In a hand-cranked music movement this gear passes on the drive when the handle turns forward, and must stand still when it turns backward. It sits on the 4.2 mm sleeve of an acetal hub. Measure along the axis from the front of its teeth. The hub's face lies 0.6 mm ahead of that and carries six saw teeth, 0.6 mm high, between radii of 2.9 and 4.3 mm, each with a steep face, a 0.3 mm land and a 2 mm ramp. The steep faces look forward, which is clockwise seen from the hub. A skirt round these teeth, 9 mm inside, ends 0.1 mm ahead of the front of the gear's teeth. A fixed steel plate stands 4.2 mm behind. A coil spring, 7 mm outside and 6.3 mm inside, pushes from the plate with 0.5 N and needs 3.2 mm of length. The mating acetal gear has 22 teeth of module 0.6 (20°), 2 mm wide in the same plane, on an axis 12.9 mm away. Forward torque reaches 73 N mm. Make 100,000 a year for ordinary rooms.

The centre distance and the mating gear call for 21 teeth: 2 × 12.9 / 0.6 − 22. I mould the gear in PA6, because both plastic pieces it rubs on are acetal and unlike plastics wear less on each other.

Its front face carries six saw teeth that match the hub's. Forward, the steep faces lock: 73 N mm at 3.6 mm radius is 20 N, spread over six faces of 1.4 × 0.6 mm, or 4 MPa. Backward, the ramps push the gear 0.6 mm along the sleeve and it slips. It keeps 1.4 mm of its 2 mm face in mesh.

The 4.4 mm bore lets it turn and slide. A 1 mm deep pocket in the back gives the spring its 3.2 mm. The boss inside the pocket centres the spring and lengthens the bore to 3.2 mm, which steadies the gear. It still clears the plate by 0.4 mm when it has ridden up.

Tooth load is 73 / 6.3 = 11.6 N, or about 11.6 / (2 × 0.6 × 0.33) = 29 MPa at the root.

The part in CadQuery (millimetres):

```python
"""Crank gear. It runs and slides on the hub's sleeve, and only the saw teeth drive it."""

from math import acos, cos, hypot, pi, radians, sin, tan
import cadquery as cq


def polar(r, angle):
    return r * cos(radians(angle)), r * sin(radians(angle))


COARSE = 0.6
CRANK_TEETH = 21
BACKLASH = 0.1
ROOT_FILLET = 0.35  # radius at the root of every gear tooth, in modules
FACE = 2
SLIP = 0.2
RATCHET_TEETH, RATCHET_R, RATCHET_H, RATCHET_LAND, RATCHET_RAMP = 6, (2.9, 4.3), 0.6, 0.3, 2
SLEEVE_D, GEAR_BOSS_D, GEAR_BOSS_L, POCKET_D, POCKET_H = 4.2, 6, 1.2, 8.6, 1


def gear(module, teeth, length):
    """Involute gear, 20 degrees, with a tooth on +x."""
    pitch, pressure = module * teeth / 2, radians(20)
    base, root, tip = pitch * cos(pressure), pitch - 1.25 * module, pitch + module
    low = max(base, root)
    middle = (low + tip) / 2
    step = 360 / teeth

    def flank(r, side, turn):
        roll = acos(min(1, base / r))
        half = (module * pi / 2 - BACKLASH / 2) / (2 * pitch)
        return polar(r, turn + side * 180 / pi * (half + tan(pressure) - pressure - tan(roll) + roll))

    outline = cq.Workplane("XY").moveTo(*flank(root, -1, 0))
    for i in range(teeth):
        turn = i * step
        outline = (
            outline.lineTo(*flank(low, -1, turn))
            .threePointArc(flank(middle, -1, turn), flank(tip, -1, turn))
            .threePointArc(polar(tip, turn), flank(tip, 1, turn))
            .threePointArc(flank(middle, 1, turn), flank(low, 1, turn))
            .lineTo(*flank(root, 1, turn))
            .threePointArc(polar(root, turn + step / 2), flank(root, -1, turn + step))
        )
    return (
        outline.close()
        .extrude(length)
        .edges("|Z")
        .filter(lambda e: abs(hypot(e.Center().x, e.Center().y) - root) < 1e-3)
        .fillet(ROOT_FILLET * module)
    )


def saw_tooth():
    """A tooth as the hub has it: it stands on z = 0, and its steep face looks forward. The gear carries it turned over."""
    return (
        cq.Workplane("YZ")
        .polyline([(0, 0), (0, RATCHET_H), (-RATCHET_LAND, RATCHET_H), (-RATCHET_LAND - RATCHET_RAMP, 0)])
        .close()
        .extrude(RATCHET_R[1])
        .intersect(make_ring(2 * RATCHET_R[1], 2 * RATCHET_R[0], RATCHET_H))
    )


def make_ring(outer, inner, length):
    return cq.Workplane("XY").circle(outer / 2).circle(inner / 2).extrude(length)


# seat of the spring
pocket = make_ring(POCKET_D, GEAR_BOSS_D, POCKET_H).translate((0, 0, FACE - POCKET_H))

wheel = (
    gear(COARSE, CRANK_TEETH, FACE)
    .union(cq.Workplane("XY").circle(GEAR_BOSS_D / 2).extrude(FACE + GEAR_BOSS_L))
    .cut(cq.Workplane("XY").circle((SLEEVE_D + SLIP) / 2).extrude(FACE + GEAR_BOSS_L))
    .cut(pocket)
)

tooth = saw_tooth().rotate((0, 0, 0), (1, 0, 0), 180)
for i in range(RATCHET_TEETH):
    wheel = wheel.union(tooth.rotate((0, 0, 0), (0, 0, 1), i * 360 / RATCHET_TEETH))

result = wheel
```
